Each foot of a survey drone is a sprung castor, whose metal stem slides and swivels in the end of the leg. This part guides the stem. Heights in mm from the leg tube's foot.
- The leg tube is 18 x 1, so 16 inside. One M3 x 5 screw through its wall, at 41, holds the part.
- The stem is 9.85 across up to a shoulder at 12, and 6.85 from there up.
- It rises by 18 on landing and must then stop, with 207 N left over after the spring.
- A spring seat on the stem's top, 15.6 across, rests on this part at 48 when the foot hangs free.
- Sideways: 60 N at the wheels' contact, 76 below the tube's foot.
- Grit, rain and no regular greasing. 480 a year, replaceable.

With no greasing, the guide has to be the bearing itself. Acetal slides dry on metal, takes up hardly any water and turns cleanly from bar.

The body is 15.8 mm across, a light fit in the tube. It has two bores: 10 mm for the stem and 7 mm for its tail, each with 0.15 mm of play. The step between them lies at 30, which is 18 above the stem's shoulder, so it is also the upper stop. There 207 N on the 29 mm² inside the stem's chamfer gives 7 MPa. A flange, 17.6 mm across and 2 mm thick, passes that force to the tube's end, so the screw doesn't carry it.

Guiding the stem at both ends of a 50 mm length keeps side forces low: 60 N at the ground becomes about 150 N at the mouth and 90 N at the top. The M3 thread sits beside the narrow bore, where the wall is 4.4 mm.

CAD program (build123d, mm):

```python
"""Stem guide."""

import math
from build123d import *

LEG_D = 18
LEG_WALL = 1
LEG_SCREW_Z = 41
GUIDE_D, GUIDE_L, GUIDE_FLANGE_D, GUIDE_FLANGE = LEG_D - 2 * LEG_WALL - 0.2, 48, LEG_D - 0.4, 2
STEM_D = 10
STEM_TAIL_D = 7
STEM_SHOULDER = 12
STROKE = 18
GUIDE_OUTSIDE = [(GUIDE_FLANGE_D, -GUIDE_FLANGE, 0.4), (GUIDE_FLANGE_D, 0), (GUIDE_D, 0), (GUIDE_D, GUIDE_L, 0.5)]
GUIDE_INSIDE = [(STEM_TAIL_D, GUIDE_L), (STEM_TAIL_D, STEM_SHOULDER + STROKE), (STEM_D, STEM_SHOULDER + STROKE), (STEM_D, -GUIDE_FLANGE)]
LOW = (Align.CENTER, Align.CENTER, Align.MIN)


def contour(points):
    """The corners (diameter, z) of a closed lathe profile, with its chamfers cut."""
    corners = []
    for before, (d, z, *edge), after in zip(points[-1:] + points, points, points[1:] + points[:1]):
        for other in (before, after) if edge else ():
            run = math.hypot((other[0] - d) / 2, other[1] - z)
            corners.append((d + (other[0] - d) * edge[0] / run, z + (other[1] - z) * edge[0] / run))
        if not edge:
            corners.append((d, z))
    return corners


def section(outside, inside=None):
    """The half section of a turned piece."""
    inside = inside or [(0, outside[-1][1]), (0, outside[0][1])]
    return Plane.XZ * Face(Wire.make_polygon([(d / 2, z) for d, z in contour(outside + inside)]))


def radial(z, bearing=0, radius=0):
    """A place on a round piece with its z pointing away from the axis."""
    return Pos(0, 0, z) * Rot(0, 0, bearing) * Rot(0, 90, 0) * Pos(0, 0, radius)


with BuildPart() as guide:
    revolve(section(GUIDE_OUTSIDE, GUIDE_INSIDE), Axis.Z)
    with Locations(radial(LEG_SCREW_Z)):
        Cylinder(1.5, LEG_D, align=LOW, mode=Mode.SUBTRACT)

result = guide.part
```
